- One of two plates that hold an arm's socket in a drone's frame; this one stands on the arm's one side, and a mirrored plate on the other.
- Datum: body axis, the seam plane, and the arm's upright mid-plane.
- The socket's round tail, 43 across, touches the plate 21.5 from the mid-plane. Two 4 mm rivets sit on its axis, 203 and 236 out. The tail widens from 244.5 out.
- Deck: top face 55.8 below the seam; 4.2 holes for 4 mm rivets 15 from the mid-plane, 130.5 and 158.5 out. Under the two side arms these holes are 4.5, and the legs' M4 screws take the rivets' place.
- Crown ring: underside 68.3 above the seam; one 4.2 hole for a 4 mm rivet 15 from the mid-plane, 173.5 out.
- Leads run round the battery at 157 out, up to 6 thick, above the seam.
- At one arm the power board lies over the plate's inner end, as far as 139 out; its underside is 35.8 below the seam.
- The arm's thrust brings 16 N m to this plate at the two socket rivets.
- 360 a year.

The plate has to join a round tail to a flat deck and a flat ring at right angles to it. A laser-cut web with a foot and a head bent over does this in one piece. 5052 takes a bend with an inner radius equal to its 1.2 thickness.

The socket's rivets are 33 apart, so 16 N m puts about 480 N on each. On a 4 mm rivet in 1.2 sheet that is 100 MPa of bearing pressure, which the alloy stands.

Foot and head turn inward, toward the other plate, and are 15 wide, enough for rivets 15 from the mid-plane. The foot is 45 long for its two holes, the head 17 for one.

The web tapers to a nose 24 high that ends at 244, just short of the socket's wider part. Above the seam its inner edge stands back at 166, clear of the leads. Over the foot's inner end the web stays low, 3.7 under the power board. Two 20 mm holes take out a little weight.

The model, in build123d:

```python
"""Rib. z = 0 is the web's outer face, 22.7 from the arm's mid-plane; z runs toward that plane."""

import math
from build123d import *

def corners(x, y):
    return [(x, y), (-x, y), (-x, -y), (x, -y)]


BELLY_Z, SEAM_Z, TOP_Z = 314, 373, 444
MOUTH_R = 166
WALL = 1.2
SHEET = 1.5
DECK_Z = BELLY_Z + WALL
DECK_T = 2
DECK_TOP = DECK_Z + DECK_T
CROWN_Z = TOP_Z - WALL - SHEET
RIB_T, RIB_Y, RIB_FLANGE, RIB_FOOT, RIB_HEAD, RIB_NOSE = 1.2, 21.5, 15, (122, 167), (MOUTH_R, 183), (244, 12)  # a pair to each arm
FRAME_HOLE = 4.2
CROWN_RIVETS = [(173.5, 15), (173.5, -15)]
JOINT_X = 289
TAIL_RIVETS = (-53, -86)
SKID_Y = 214
SKID_Z = 14
SPLAY = 13
LEG_SPAN = (DECK_Z - SKID_Z) / math.cos(math.radians(SPLAY))
LEG_Y = SKID_Y - LEG_SPAN * math.sin(math.radians(SPLAY))
LEG_BOLTS = corners(15, 14)
FOOT_HOLES = [(LEG_Y + y, x) for x, y in LEG_BOLTS]  # in the ribs' feet: the legs' screws under the side arms, rivets under the others


def folded(base, leaves, thick, radius):
    """A sheet on XY with leaves bent up by 90 degrees: (where the bend begins, its width, the leaf from the bend's end along x)."""
    with BuildPart() as part:
        extrude(base, amount=thick)
        for edge, width, leaf in leaves:
            with BuildSketch(Plane(edge * Plane.XZ.location)) as bend:
                with Locations((0, radius + thick)):
                    Circle(radius + thick)
                    Circle(radius, mode=Mode.SUBTRACT)
                Rectangle(radius + thick, radius + thick, align=Align.MIN, mode=Mode.INTERSECT)
            extrude(bend.sketch, amount=width / 2, both=True)
            extrude(edge * Pos(radius + thick, 0, radius + thick) * Rot(0, -90, 0) * leaf, amount=thick)
    return part.part


def rib_blank(hand):
    """x from the body's axis, y from the seam (downward for hand -1); foot and head are bent toward the other rib of the pair."""
    bend, (nose, half) = 2 * RIB_T, RIB_NOSE
    foot, head = DECK_TOP - SEAM_Z + bend, CROWN_Z - SEAM_Z - bend
    with BuildSketch() as web:
        Polygon((RIB_FOOT[0], foot), (RIB_FOOT[1], foot), (nose, -half), (nose, half), (RIB_HEAD[1], head), (RIB_HEAD[0], head), (RIB_HEAD[0], -5), (143, -39), (RIB_FOOT[0], -42), align=None)
        with Locations((186, 26), (184, -19)):
            Circle(10, mode=Mode.SUBTRACT)
        with Locations(*[(JOINT_X + z, 0) for z in TAIL_RIVETS]):
            Circle(FRAME_HOLE / 2, mode=Mode.SUBTRACT)
        if hand < 0:
            mirror(about=Plane.XZ, mode=Mode.REPLACE)
    flanges = []
    for (start, end), y, turn, holes in ((RIB_FOOT, foot, -hand, FOOT_HOLES), (RIB_HEAD, head, hand, CROWN_RIVETS)):
        middle = (start + end) / 2
        with BuildSketch() as flange:
            Rectangle(RIB_FLANGE - bend, end - start, align=(Align.MIN, Align.CENTER))
            fillet(flange.vertices().group_by(Axis.X)[-1], 3)
            with Locations(*[(RIB_Y - RIB_T - across, turn * (middle - x)) for x, across in holes if across > 0]):
                Circle(FRAME_HOLE / 2, mode=Mode.SUBTRACT)
        flanges.append((Pos(middle, hand * y) * Rot(0, 0, 90 * turn), end - start, flange.sketch))
    return web.sketch, flanges, RIB_T, RIB_T


result = folded(*rib_blank(1))
```
